- Holds and shapes the light of four headlamps behind the front window of a survey boat's cabin. 10 a year.
- Datum: the front face of the lamp board, z = 0, forward positive; x = 0, y = 0 midway between the lamps, y up.
- Board: 68 × 34 mm, with M3 screws from behind at y = ±13 on the centre line. Lamps 6 mm across and 3.4 high at x = ±17, y = ±10.5. Other components on that face stay under 1.2 mm.
- Cabin: front wall's inner face at z = 20, floor at y = −25.5, roof at y = 17.5, at least 78 mm of width. The window is 64 wide and runs from y = −16 up.
- Clear pane: 68 × 35 × 1 mm, behind the window.
- Dry behind the pane: the pane is glued into the part, and the part to the cabin and its roof.
- Load: the board, and up to 100 N from a hand on the roof. The roof is hollow and meets the part only along its front, from z = 17.8 to the pane's back at z = 19.

One block does three jobs: it spaces the board from the window, carries the pane and forms two light bays. It stands on the cabin's floor and reaches the roof, 72 × 43 × 20 mm, so no bracket is needed to set its height. The window leaves no front wall under the roof, so a hand's 100 N on the roof can come down on the block. Where the roof meets it, the web and the two ends are together about 14 mm wide and 1.2 mm deep: 100 / (14 × 1.2) is about 6 MPa, far below the 45 MPa or so at which PETG yields.

Each bay flares from 18 × 31 mm at the board to 30 × 32 mm at the window. The sides open at about 17°, which throws the light outward as well as ahead. A 2 mm bar crosses each bay between its lamps, 1.2 mm off the board to clear the components.

The part is PETG, printed with the mouths up. Only the two bars need support.

The board's screws enter inserts in the web between the bays. The web is 16 mm wide at the board and still about 12 mm at the bottom of the 7 mm holes. A rebate 1 mm deep sets the pane flush with the front, with 0.2 mm of play at the sides and below.

The part in build123d (millimetres):

```python
"""Lamp reflector. Two flared bays; z runs forward from the lamp board, y up from the middle of the bays."""

from functools import cache
from build123d import *

FIT = 0.2
INSERT_L, INSERT_D = {3: 5, 4: 8}, {3: 4, 4: 5.6}  # brass heat-set inserts: length, and the hole that their maker asks for
INSERT_ROOM = 2  # hole below an insert
HOUSE_TOP = 249
CABIN_TOP = 294
CABIN_FLOOR = 2
PANE_T = 1
LAMP_X = 17
LAMP_Z = 276.5
BAY_MOUTH, BAY_BACK, BAY_DEPTH = (30, 32), (18, 31), 20
BAY_BAR, BAY_BAR_Z = (2, 2), 1.2  # across each bay between its lamps, clear of the resistors
REFLECTOR_W = 72
LAMP_PANE = (68, 35)  # clear, keeps spray out of the bays
LAMP_BOARD_HOLES = [(0, 13), (0, -13)]
ON_BASE = (Align.CENTER, Align.CENTER, Align.MIN)
HANGING = (Align.CENTER, Align.CENTER, Align.MAX)
UP = (0, 0, 1)
DOWN = (0, 0, -1)
SIDES = (1, -1)


def level(z):
    return Plane.XY.offset(z)


@cache
def insert_hole(d, length=None):
    """Blind hole for a heat-set insert, from z = 0 down, with its lead-in."""
    with BuildPart() as hole:
        Cylinder(INSERT_D[d] / 2, (length or INSERT_L[d]) + (1 if length else INSERT_ROOM), align=HANGING)
        Cone(INSERT_D[d] / 2, INSERT_D[d] / 2 + 0.3, 0.3, align=HANGING)
    return hole.part


def facing(point, way):
    """A place whose z points that way."""
    return Location(Plane(origin=point, z_dir=way))


def at_height(points, z, way=UP):
    return [facing((x, y, z), way) for x, y in points]


with BuildPart() as reflector:
    with BuildSketch():
        with Locations((0, HOUSE_TOP + CABIN_FLOOR - LAMP_Z)):
            Rectangle(REFLECTOR_W, CABIN_TOP - HOUSE_TOP - CABIN_FLOOR, align=(Align.CENTER, Align.MIN))
    extrude(amount=BAY_DEPTH)
    for s in SIDES:
        for z, size in ((0, BAY_BACK), (BAY_DEPTH, BAY_MOUTH)):
            with BuildSketch(level(z)):
                with Locations((s * LAMP_X, 0)):
                    Rectangle(*size)
        loft(ruled=True, mode=Mode.SUBTRACT)
    with Locations((0, 0, BAY_BAR_Z)):
        Box(REFLECTOR_W, *BAY_BAR, align=ON_BASE)
    with Locations((0, 0, BAY_DEPTH)):  # rebate for the pane
        Box(LAMP_PANE[0] + 2 * FIT, LAMP_PANE[1] + 2 * FIT, PANE_T, align=HANGING, mode=Mode.SUBTRACT)
    with Locations(*at_height(LAMP_BOARD_HOLES, 0, DOWN)):
        add(insert_hole(3), mode=Mode.SUBTRACT)

result = reflector.part
```
